We need the start and home buttons for a household robot's top cover, 60,000 sets a year.

Datum: the middle of the opening, on the cover's top face; y runs along the opening, z up.

- The opening is 20.8 mm wide and 44.8 mm long, with round ends. The cover is 2.4 mm thick. A deck below it has a slightly larger opening.
- Two switches stand on a board at z = -21.4, at x = 0, y = ±11. Whatever presses them must rest at z = -16.15 and move about 0.45 mm.
- Two bosses with 1.75 mm holes face down at x = 40, y = ±11, z = -11.2.

Each button must work alone, sit flush and return by itself. The set is used indoors and pressed several times a day.

Both buttons can be one PC moulding, which saves loose springs and keeps their tops aligned. Each cap hangs on its own arm, 6 mm wide and 1.8 mm thick, with 26 mm free between cap and root. A 1.2 mm gap separates the caps.

Moving the presser 0.45 mm takes about 0.2 N beyond the switch's own force. The arm's root then sees 0.2 × 36 / 3.24 = 2.2 MPa, so PC can bend for years.

The caps are hollow, with walls of 1.4 mm and a top of 1.6 mm, which avoids sink marks on the visible face. A stem under each cap ends at the switch and widens upward for draft. It is a cross of two ribs, 3 mm across and 0.6 mm thick at the tip, and 0.9 mm thick at the top. A solid stem, 2.4 mm thick at the tip, would be 2.7 mm thick where it meets the 1.6 mm top, and a sink mark would show there. The sides lean 0.6° and leave at least 0.4 mm to the cover. A common root plate takes two screws up into the bosses.

CAD program (build123d, mm):

```python
"""Keys. The brief's datum, the middle of the opening on the cover's top face, lies at (0, -94, 81) here."""

import math
from functools import cache
from build123d import *

def polar(r, degrees, centre=(0, 0)):
    return (centre[0] + r * math.cos(math.radians(degrees)), centre[1] + r * math.sin(math.radians(degrees)))


DRAFT, DEEP = 1, 0.6  # degrees, on short and on deep walls
TOP_Z = 81
KEY_Y = -94
KEY_HALF = 22
KEY_WIDTH = 20
KEY_ARM_Z = 68
KEY_ARM_T = 1.8
KEY_ROOT_X = 40
KEY_PLACES = [(0, KEY_Y - KEY_HALF / 2), (0, KEY_Y + KEY_HALF / 2)]
KEY_SCREWS = [(KEY_ROOT_X, y) for _, y in KEY_PLACES]
BOARD_Z = 58
BOARD_T = 1.6


def rect(x0, x1, y0, y1, r=0):
    with BuildSketch() as s:
        with Locations(((x0 + x1) / 2, (y0 + y1) / 2)):
            RectangleRounded(abs(x1 - x0), abs(y1 - y0), r) if r else Rectangle(abs(x1 - x0), abs(y1 - y0))
    return s.sketch


def rects(points, w, h, r=0):
    with BuildSketch() as s:
        with Locations(*points):
            RectangleRounded(w, h, r) if r else Rectangle(w, h)
    return s.sketch


def discs(points, d):
    with BuildSketch() as s:
        with Locations(*points):
            Circle(d / 2)
    return s.sketch


def hull(*circles):
    """The outline of a band round circles (centre, radius), given counter-clockwise."""
    ways = [math.degrees(math.atan2(b[1] - a[1], b[0] - a[0]) - math.acos((p - q) / math.dist(a, b))) for (a, p), (b, q) in zip(circles, circles[1:] + circles[:1])]
    with BuildSketch() as s:
        with BuildLine():
            for k, (centre, r) in enumerate(circles):
                following, next_r = circles[(k + 1) % len(circles)]
                CenterArc(centre, r, ways[k - 1], (ways[k] - ways[k - 1]) % 360)
                Line(polar(r, ways[k], centre), polar(next_r, ways[k], following))
        make_face()
    return s.sketch


def drafted(sketch, start, end, taper=DRAFT, along="Z"):
    """Solids drawn from start to end, whose sides lean in on the way. Along X the sketch is (y, z); along Y, (x, z)."""
    plane, way = {"X": (Plane.YZ, 1), "Y": (Plane.XZ, -1), "Z": (Plane.XY, 1)}[along]
    solids = []
    for face in sketch.faces():
        solid = Solid.extrude(face.moved(Pos(0, 0, way * start)), (0, 0, way * (end - start)))
        if taper:
            sides = [f for f in solid.faces() if abs(f.normal_at().Z) < 0.5]
            solid = solid.draft(sides, Plane((0, 0, way * start), z_dir=(0, 0, way * (end - start))), taper)
        solids.append(solid.moved(plane.location))
    return solids


def pad(sketch, start, end, taper=DRAFT, along="Z"):
    add(drafted(sketch, start, end, taper, along))


def pocket(sketch, start, end, taper=DRAFT, along="Z"):
    add(drafted(sketch, start, end, taper, along), mode=Mode.SUBTRACT)


def key_outline(grow=0):
    return hull(*[((0, KEY_Y + way * (KEY_HALF - KEY_WIDTH / 2)), KEY_WIDTH / 2 + grow) for way in (-1, 1)])


@cache
def make_keys():
    """Start and home keys on two spring arms."""
    gap = rect(-20, 20, KEY_Y - 0.6, KEY_Y + 0.6)
    with BuildPart() as p:
        pad(key_outline() - gap, KEY_ARM_Z, TOP_Z, DEEP)
        pocket(key_outline(-1.4) - rect(-20, 20, KEY_Y - 2, KEY_Y + 2), KEY_ARM_Z - 0.1, TOP_Z - 1.6, DEEP)
        pad(rects([(KEY_ROOT_X / 2 + 3.6, y) for _, y in KEY_PLACES], KEY_ROOT_X - 11, 6) + rect(KEY_ROOT_X - 4, KEY_ROOT_X + 4, KEY_Y - 15, KEY_Y + 15, 2), KEY_ARM_Z, KEY_ARM_Z + KEY_ARM_T, 0)
        for w, h in ((3, 0.6), (0.6, 3)):  # stems of two crossed ribs, thin enough to leave no sink mark
            pad(rects(KEY_PLACES, w, h), BOARD_Z + BOARD_T + 5.25, TOP_Z - 1.5, -DEEP)
        pocket(discs(KEY_SCREWS, 2.6), KEY_ARM_Z - 1, KEY_ARM_Z + 2, 0)
    return p.part


result = make_keys()
```
